A drone's flight camera sits between two side walls, which also carry an action camera above. This is the left wall. 600 a year.

From the craft's centre, x right, y to the nose, heights from the floor plate, in mm:
- M3 screws come up through the floor at (-14.5, 62) and (-12.5, 83).
- A post's M3 screw passes down at (-12.5, 28.5) through this wall's rear end, which rests on a top plate at height 34. That plate must slide out backward while the wall stays.
- A cross bar ends at x = -13.5, y = 48.5, height 44.5, with an M2.5 screw. It brings 8 N in a hard landing.
- The camera pivots at y = 75, height 15.5, from level to 45 degrees up. Its body is 19 wide, centred on x = 0. Its lens is 14 across and reaches 16 ahead of the pivot. A filler piece shaped to suit joins it to the wall.
- Propeller tips pass at x = -21.5, y = 85, above height 24.

In a crash the wall must hit first, not the lens.

The foot screws need threads in the wall's edge, so I mill it from 7075 plate instead of cutting sheet. The web is 3.5 mm thick, with its outer face at x = -17, 4.5 mm from the propeller tips. The foot threads would break through its inner face, so bosses thicken it inward by 3.5 mm there and at the beam's end.

Two legs frame a window for the camera's filler piece. A chin ahead of the lens and a brow above it stand out so far that a flat wall touches them first at every tilt. Facets and a 1.3 mm bevel thin the outside edges.

Sideways, 8 N at the bar bends the legs. The rear leg alone, counting 7.2 mm between its bevels, sees about 19 MPa at the top of its boss.

A beam runs back over the top plate to the post's screw. It only rests on the plate, so the plate slides out from under it. The wall is anodised.

The part in build123d (millimetres):

```python
"""Left cage side.

x is the craft's y, and y is the height, with the floor plate's top at y = 5. z points to the craft's right, from the inner face at the craft's x = -13.5.
The wall is drawn as its right-hand twin, with z outward, and mirrored at the end.
"""

import math
from build123d import *

SOLE = 5
ARM_T = 5
MIDDLE_T = 2
TOP_T = 2
STANDOFF_L = 25
Z_ARM_TOP = SOLE + ARM_T
Z_DECK = Z_ARM_TOP + MIDDLE_T
Z_TOP = Z_DECK + STANDOFF_L
Z_ROOF = Z_TOP + TOP_T
M25_HOLE = 2.7
TAP_DRILL = {2: 1.6, 2.5: 2.05, 3: 2.5}
POST = (12.5, 28.5)
REAR_FOOT, FRONT_FOOT = (14.5, 62), (12.5, 83)
TOP_FRONT = 32.5
CAGE_X, CAGE_T, CAGE_BOSS = 13.5, 3.5, 3.5  # inner face, web, and bosses inward of it
CAGE_BACK, CAGE_FILLET = 57.5, 2.2
BEAM_END, BEAM_H, BEAM_HOLE = 25, 7.5, 3.2  # the front standoff's screw clamps the beam's end and the top plate together
Z_BEAM = Z_ROOF + BEAM_H
BAR_AT = (48.5, 49.5)
CAGE_RIM = [(87, SOLE, 0), (96.5, 17, 1.5), (94.5, 21.6, 1.5), (88.8, 21.6, 2.2), (85, 33.5, 2.2), (89, 42, 1.5), (89.5, 49, 1.5), (83, 49, 1.5), (75, 45.5, 2.2),
            (54, 45.5, CAGE_FILLET), (52, 53.5, 3), (43, 53.5, 3), (41, Z_BEAM, CAGE_FILLET), (BEAM_END, Z_BEAM, 1.5), (BEAM_END, Z_ROOF, 1.5), (CAGE_BACK, Z_ROOF, CAGE_FILLET),
            (CAGE_BACK, SOLE, 0)]  # from the front foot over chin, brow and beam to the rear foot
WINDOW_R, ARCH_R = 1.5, 2.2
CAGE_OPENING = [(68.5, SOLE, 0), (65.8, 28, WINDOW_R), (69.5, 34.5, WINDOW_R), (75, 35, WINDOW_R), (80, 30, WINDOW_R), (83, 23, WINDOW_R), (78.5, SOLE, 0)]  # between the two legs
Z_ARCH, Z_SILL, SILL_T = 11, (13, 15.3), 1.9  # a sunk sill parts the opening into arch and window; its top at the rear and at the front
CAGE_BEVEL, FACET_W = 1.3, 16
CAGE_FACETS = [((76, 15), (98, 20.5), 5), ((79.5, 3), (96, 24), 22), ((66, 49), (92, 27), 6)]  # jaw, chin and brow: a crease, and the angle at which each falls from it
CAGE_BOSSES = [[(55, 3, 0), (64.8, 3, 0), (64.8, 15, 2), (55, 15, 0)], [(80.3, 3, 0), (97, 3, 0), (97, 15, 0), (82.2, 15, 1), (80.3, 11.8, 2)],
               [(23, 37, 0), (TOP_FRONT, 37, 0), (TOP_FRONT, 49, 0), (23, 49, 0)]]
FOOT_TAP, FOOT_DRILL = 6.4, 7.3
PIVOT = (75, 20.5)
UP = (Align.CENTER, Align.CENTER, Align.MIN)


def outline(corners):
    """The face inside corners (x, y, radius)."""
    with BuildSketch() as shape:
        with BuildLine():
            FilletPolyline(*[c[:2] for c in corners], radius=[c[2] for c in corners], close=True)
        make_face()
    face = shape.face()
    return face if face.normal_at().Z > 0 else -face


def cage_taps(hand):
    """The mouths of the M3 holes in the feet."""
    return [(y, SOLE, hand * (x - CAGE_X)) for x, y in (REAR_FOOT, FRONT_FOOT)]


def beam_hole(hand):
    return POST[1], Z_BEAM, hand * (POST[0] - CAGE_X)


def on_edge(foot, top, z, radius=0):
    """The corner at height z on a straight edge."""
    return foot[0] + (top[0] - foot[0]) * (z - foot[1]) / (top[1] - foot[1]), z, radius


REAR_LEG, FRONT_LEG = CAGE_OPENING[:2], CAGE_OPENING[:-3:-1]
CAGE_OUTLINE = [*CAGE_RIM, REAR_LEG[0], on_edge(*REAR_LEG, Z_ARCH, ARCH_R), on_edge(*FRONT_LEG, Z_ARCH, ARCH_R), FRONT_LEG[0]]
CAGE_WINDOW = [on_edge(*REAR_LEG, Z_SILL[0], WINDOW_R), *CAGE_OPENING[1:-1], on_edge(*FRONT_LEG, Z_SILL[1], WINDOW_R)]
CAGE_BEVELS = [on_edge(*CAGE_RIM[:2], 0), *CAGE_RIM[1:-1], (CAGE_BACK, 0, 0), on_edge(*REAR_LEG, 0), *CAGE_OPENING[1:-1], on_edge(*FRONT_LEG, 0)]  # they run out past the feet


def facet_plane(start, end, angle):
    """A facet: x runs along its crease, and y down its slope, away from the window."""
    along = (Vector(end) - Vector(start)).normalized()
    away = along.rotate(Axis.Z, 90)
    away *= math.copysign(1, away.dot(Vector(start) - Vector(PIVOT)))
    normal = Vector(0, 0, 1) + away * math.tan(math.radians(angle))
    return Plane((Vector(start) + Vector(end)) / 2 + Vector(0, 0, CAGE_T), x_dir=away.rotate(Axis.Z, -90), z_dir=normal)


def make_right_cage_side():
    """Two bevelled legs under a brow, with a faceted chin that shields the lens."""
    with BuildPart() as side:
        extrude(outline(CAGE_BEVELS), CAGE_T)
        chamfer(side.edges().group_by(Axis.Z)[-1], CAGE_BEVEL)
        split(bisect_by=Plane.XZ.offset(-SOLE), keep=Keep.BOTTOM)
        with BuildSketch():
            add(outline(CAGE_OUTLINE))
            add(outline(CAGE_WINDOW), mode=Mode.SUBTRACT)
        extrude(amount=SILL_T)
        for start, end, angle in CAGE_FACETS:
            with Locations(facet_plane(start, end, angle)):
                Box(math.dist(start, end), 2 * FACET_W, CAGE_T, align=UP, mode=Mode.SUBTRACT)
        with BuildSketch():
            for boss in CAGE_BOSSES:
                add(outline(boss))
            add(outline(CAGE_OUTLINE), mode=Mode.INTERSECT)
        extrude(amount=-CAGE_BOSS)
        with Locations(BAR_AT):
            Hole(M25_HOLE / 2)
        with Locations(*[Plane(mouth, z_dir=(0, 1, 0)) for mouth in cage_taps(1)]):
            Cylinder(3 / 2, FOOT_TAP, align=UP, mode=Mode.SUBTRACT)
            Cylinder(TAP_DRILL[3] / 2, FOOT_DRILL, align=UP, mode=Mode.SUBTRACT)
        with Locations(Plane(beam_hole(1), z_dir=(0, 1, 0))):
            Hole(BEAM_HOLE / 2, BEAM_H)
    return side.part


with BuildPart() as side:
    mirror(make_right_cage_side(), Plane.XY)

result = side.part
```
